This shaft carries one drive wheel of a robotic lawn mower and brings it the gearbox's torque. Distances run outward from the gearbox's face.

- Gearbox: hollow output, 12 mm bore, open from -20 to 3.
- Two 6001 bearings (12 x 28 x 8) at 6.3 to 14.3 and 27 to 35. The shaft keeps their inner rings apart.
- A seal sleeve, 12.05 mm bore, from 35 to 47.
- Wheel hub, aluminium, 12 mm bore, from 47 to 68. It must be clamped against the sleeve from outside and come off with a hand tool.
- Both bores have keyways for 4 x 4 x 16 keys.
- Torque 6 N·m rated, 12 peak. Radial load 270 N at 59, shocks included.
- Wet grass and fertiliser reach the outer end.
- 4,000 a year.

The bores fix 12 mm, so the question is whether 12 mm is enough. At the outer bearing, 270 N × 28 mm bends it to 45 MPa. Where a key slot cuts 2.5 mm deep, I count only a 9.5 mm round: 12 N·m gives 71 MPa in shear. Free-cutting stainless 303 carries both, and resists rust at the wet end.

It is turned, then both key slots are milled from the same side. A 15.5 mm collar between the bearings sets their 12.7 mm gap. Only the bearing seats have the full 12.00 mm; the rest is 11.97, so that bearings, hub and gearbox slide on easily.

The outer end stops at 67.4, 0.6 mm inside the hub's face, so a washer under an M5 screw clamps the hub and not the shaft. The thread is 12 mm deep and leaves 1 mm under the key slot. That is thin, but the key pushes sideways there, not inward.

The model, in CadQuery:

```python
"""Wheel shaft."""

import math
import cadquery as cq

DRIVE_BEARINGS = (6.3, 27)                              # bearings 6001-2RS, 12 x 28 x 8
SHAFT_ENDS = (-19, 67.4)
SHAFT_KEYS = (-8, 57)


def tan(degrees):
    return math.tan(math.radians(degrees))


def spun(points):
    """A solid of revolution about z through (r, z)."""
    return cq.Workplane("XZ").polyline(points).close().revolve(360, (0, 0), (0, 1))


def drilled(z, depth, d):
    """A blind hole with the drill's point."""
    return spun([(0, z), (d / 2, z), (d / 2, z - depth), (0, z - depth - d / 2 / tan(59))])


def shaft_profile():
    (z0, z1), (a, b) = SHAFT_ENDS, DRIVE_BEARINGS
    return [(0, z0), (5.4, z0), (5.985, z0 + 0.6), (5.985, a - 1), (6, a - 0.5), (6, a + 8), (7.75, a + 8), (7.75, b), (6, b), (6, b + 8.5), (5.985, b + 9),
            (5.985, z1 - 0.8), (5.2, z1), (0, z1)]


keyways = (
    cq.Workplane("YZ", origin=(3.5, 0, 0))
    .pushPoints([(0, z) for z in SHAFT_KEYS])
    .slot2D(16, 4, 90)
    .extrude(4)
)

result = (
    spun(shaft_profile())
    .cut(keyways)
    .cut(cq.Workplane("XY", origin=(0, 0, SHAFT_ENDS[1])).circle(5 / 2).extrude(-12))
    .cut(drilled(SHAFT_ENDS[1], 15, 4.2))
)
```
